Please design the piston for a flat air cylinder with an oval bore of 37 × 61 mm, working at up to 8 bar. That is 1,571 N on the rod.

Positions run back from the piston's front face. The rod, 13.94 mm in diameter, comes in from the front on the centre line. Its shoulder has two flats, 10.95 mm apart and 3 mm long, which must stop the piston turning; they face the bore's long ends. Behind the shoulder the rod is 8.97 mm, with an O-ring in its own groove. A 16 mm nut clamps from the rear.

Stroke, caps and bumpers leave 16 mm for the piston's length. It carries two moulded lip seals, one for each direction, which need grooves 3.2 wide and 3.5 deep from the bore's wall, and a guide tape 4 × 1.5. Dry or lightly oiled air; 1,000 a year.

An oval piston cannot be turned, so contour, grooves, key slot and rod hole are milled from 6061 in one set-up, and the piston is then faced to length.

It is 15.5 mm long, half a millimetre inside the room, and stands 0.4 mm clear of the bore all round. Only the tape and the seals touch. The seal grooves lie near the two ends, with the tape's groove, 4.1 wide, between them. The walls between grooves are 1.2 mm.

The rod's flats sit in a slot 11 mm wide and 3 mm deep, with 0.05 mm of play, which clocks the piston to the bore. The slot is 23 mm long so that its round ends stay clear of the flats' corners. Its floor passes the air's push to the rod's shoulder at under 30 MPa, which leaves room for the nut's preload. The 9 mm hole behind it is smooth for the O-ring.

CAD program (CadQuery, mm):

```python
"""Piston. Here x runs forward from its rear face; the front face, where the rod comes in, is at x = PISTON_T."""

import cadquery as cq

LEAD_IN = 0.4  # chamfer at the mouths of the key slot and the rod hole
BORE_W = 37
BORE_H = 61
ROD_NECK_D = 9
KEY_W = 11
KEY_DEPTH = 3
KEY_SLOT_L = 23
PISTON_T = 15.5
PISTON_PLAY = 0.8
LIP_GROOVE, BAND_GROOVE = (1.3, 3.2, 3.5), (5.7, 4.1, 1.65)  # start, width, depth from the bore


def oval(x, width, inset=0.0):
    """The cylinder's bore, or an outline inset from it, upright and extruded forward from x."""
    return (
        cq.Workplane("YZ", origin=(x, 0, 0))
        .slot2D(BORE_H - 2 * inset, BORE_W - 2 * inset, 90)
        .extrude(width)
    )


def oval_groove(x, width, depth):
    return oval(x, width, -1).cut(oval(x, width, depth))


def piston_grooves():
    start, width, depth = LIP_GROOVE
    return [LIP_GROOVE, BAND_GROOVE, (PISTON_T - start - width, width, depth)]


piston = oval(0, PISTON_T, PISTON_PLAY / 2)
for groove in piston_grooves():
    piston = piston.cut(oval_groove(*groove))

key_floor = PISTON_T - KEY_DEPTH
key_slot = cq.Workplane("YZ", origin=(key_floor, 0, 0)).slot2D(KEY_SLOT_L, KEY_W).extrude(KEY_DEPTH)
rod_hole = cq.Workplane("YZ").circle(ROD_NECK_D / 2).extrude(PISTON_T)

piston = (
    piston.cut(key_slot)
    .edges(
        cq.selectors.BoxSelector(
            (PISTON_T - 0.1, -KEY_SLOT_L / 2 - 0.1, -KEY_W / 2 - 0.1),
            (PISTON_T + 0.1, KEY_SLOT_L / 2 + 0.1, KEY_W / 2 + 0.1),
        )
    )
    .chamfer(LEAD_IN)
    .cut(rod_hole)
    .edges(cq.selectors.BoxSelector((key_floor - 0.1, -1, -1), (key_floor + 0.1, 1, 1)))
    .chamfer(LEAD_IN)
)

result = piston
```
